A flexible copper braid carries 30 A from a moving contact to a fixed terminal inside a fuse holder. This part joins the braid to the terminal; 200,000 a year are needed.

Take the terminal's inner face as zero:
- The terminal has a blind bore below zero, 3.5 mm across and 9 mm deep, with a 0.3 mm chamfer at its mouth. Its barrel will be squeezed onto this part from outside.
- The braid's end is a flat pad, 2.8 mm long and 5.5 mm wide, with its outer corners 4.4 mm from the axis. It is to be resistance welded on before assembly, since the terminal already sits in plastic.
- A coil spring, 9.2 mm inside, stands round the joint and is fitted first, so this part has to pass through it.
- The moving contact comes down to 9.5 mm above zero, and the braid folds in that space.

The pad's outer corners lie 4.4 mm from the axis, and the spring is 9.2 mm inside. A round head of 8.8 mm covers the pad and passes the spring with 0.2 mm a side. It is 1 mm thick, which leaves the height to the braid.

The shank is 3.45 mm across, 0.025 mm a side under the bore, so it drops in and needs little squeezing to grip. Its 9.3 mm² carries 30 A at 3.2 A/mm². At 8.7 mm it ends 0.3 mm short of the bore's full depth, so the head seats on the terminal's face. The 0.2 mm fillet under the head fits inside the bore's chamfer, and the tip has a 0.3 mm chamfer to find the hole.

Copper ETP matches the braid and terminal. A plain head on a plain shank is cold headed from wire with no scrap, then tinned after welding.

The part in CadQuery (millimetres):

```python
"""Shunt pin. Takes the braid's lower weld; its head passes through the spring."""

import cadquery as cq

LEAD_IN = 0.3
EDGE = 0.2
PIN_BORE, PIN_DEPTH = 3.5, 9  # blind, for the shunt pin
PIN_D, PIN_L, PIN_HEAD_D, PIN_HEAD_T = PIN_BORE - 0.05, PIN_DEPTH - 0.3, 8.8, 1

pin = (
    cq.Workplane("XY")
    .circle(PIN_HEAD_D / 2)
    .extrude(PIN_HEAD_T)
    .faces("<Z")
    .workplane()
    .circle(PIN_D / 2)
    .extrude(PIN_L)
    .edges("%CIRCLE and (not <Z)")
    .fillet(EDGE)
    .faces("<Z")
    .edges()
    .chamfer(LEAD_IN)
)

result = pin
```
